Two sealed batteries, each 181 x 77 x 167 mm high and 6 kg, stand one behind the other in a delivery robot, and this part locates them on the steel chassis plate, to which it is joined for good. The plate has an opening of 133 x 97 mm under the middle of this part. Together they measure 181 x 155 mm; a steel strap 40 mm wide and 2 mm thick runs over them from front to rear on a foam pad, its underside 7 mm above their tops, and this part must hold the strap's front end down while its rear end is screwed elsewhere. A deck lies 190 mm above the chassis over the front end, the blocks are changed from the rear after a small lift, the robot brakes at 1.3 m/s², spills may reach the floor, and 200 are needed a year.

Braking pushes the blocks with only 12 kg x 1.3 m/s² = 16 N, so low walls are enough; the strap does the rest. I fold the tray from one laser-cut blank of 2 mm S235, which welds to the chassis and is powder coated with it.

Inside it measures 183 x 157 mm, 1 mm clear all round the blocks. The walls stand 12 mm high, so a block needs only a small lift to pass them.

The front wall carries a tongue 60 mm wide that rises to 184 mm, 6 mm short of the deck. Its slot is 42 mm wide for the 40 mm strap. The slot's upper edge is at 2 + 167 + 7 + 2 = 178 mm, level with the strap's top, so the squeezed foam presses the strap up against it. Three millimetres of room below let the tip enter. The side with the tongue is folded last. The floor has an opening of 123 x 87 mm over the plate's, through which spills drain.

The part in build123d (millimetres):

```python
"""Battery tray."""

import math
from build123d import *

def between(x0, x1, y0, y1, z0, z1):
    """A block between two x, two y and two z."""
    return Solid.make_box(abs(x1 - x0), abs(y1 - y0), abs(z1 - z0), Plane((min(x0, x1), min(y0, y1), min(z0, z1))))


SHEET = 2
BATTERY = (181, 77, 167)
TRAY_INSIDE = (183, 157)
TRAY_WALL = 12
TRAY_TONGUE = 60
STRAP_W = 40
PAD_GAP = 7
STRAP_Z = SHEET + BATTERY[2] + PAD_GAP


def folded(corners, t, plane):
    """The section of a sheet whose middle runs through the corners; each bend has an inside radius of one thickness."""
    corners, sides = [Vector(c) for c in corners], []
    ways = [(b - a).normalized() for a, b in zip(corners, corners[1:])]
    for off in (t / 2, -t / 2):
        last, edges = corners[0] + Vector(-ways[0].Y, ways[0].X) * off, []
        for corner, a, b in zip(corners[1:], ways, ways[1:]):
            reach = 1.5 * t * math.tan(math.radians(a.get_angle(b)) / 2)
            start, end = corner - a * reach + Vector(-a.Y, a.X) * off, corner + b * reach + Vector(-b.Y, b.X) * off
            edges += [Edge.make_line(last, start), Edge.make_tangent_arc(start, a, end)]
            last = end
        sides.append([*edges, Edge.make_line(last, corners[-1] + Vector(-ways[-1].Y, ways[-1].X) * off)])
    ends = [Edge.make_line(sides[0][0] @ 0, sides[1][0] @ 0), Edge.make_line(sides[0][-1] @ 1, sides[1][-1] @ 1)]
    return plane * Face(Wire([*sides[0], *sides[1], *ends]))


def open_box(inside, high):
    """Sheet on z = 0 with its four sides folded up."""
    x, y = (size / 2 + SHEET / 2 for size in inside)
    with BuildPart() as box:
        extrude(folded([(-x, high), (-x, SHEET / 2), (x, SHEET / 2), (x, high)], SHEET, Plane.XZ), y - 1.5 * SHEET, both=True)
        extrude(folded([(-y, high), (-y, SHEET / 2), (y, SHEET / 2), (y, high)], SHEET, Plane.YZ), x - 4 * SHEET, both=True)
    return box.part


front = -TRAY_INSIDE[1] / 2
with BuildPart() as tray:
    add(open_box(TRAY_INSIDE, TRAY_WALL))
    add(between(-TRAY_TONGUE / 2, TRAY_TONGUE / 2, front - SHEET, front, TRAY_WALL, STRAP_Z + SHEET + 6))
    add(between(-STRAP_W / 2 - 1, STRAP_W / 2 + 1, front - SHEET, front, STRAP_Z - 3, STRAP_Z + SHEET), mode=Mode.SUBTRACT)
    with BuildSketch():
        RectangleRounded(TRAY_INSIDE[0] - 60, TRAY_INSIDE[1] - 70, 10)
    extrude(amount=SHEET, mode=Mode.SUBTRACT)

result = tray.part
```
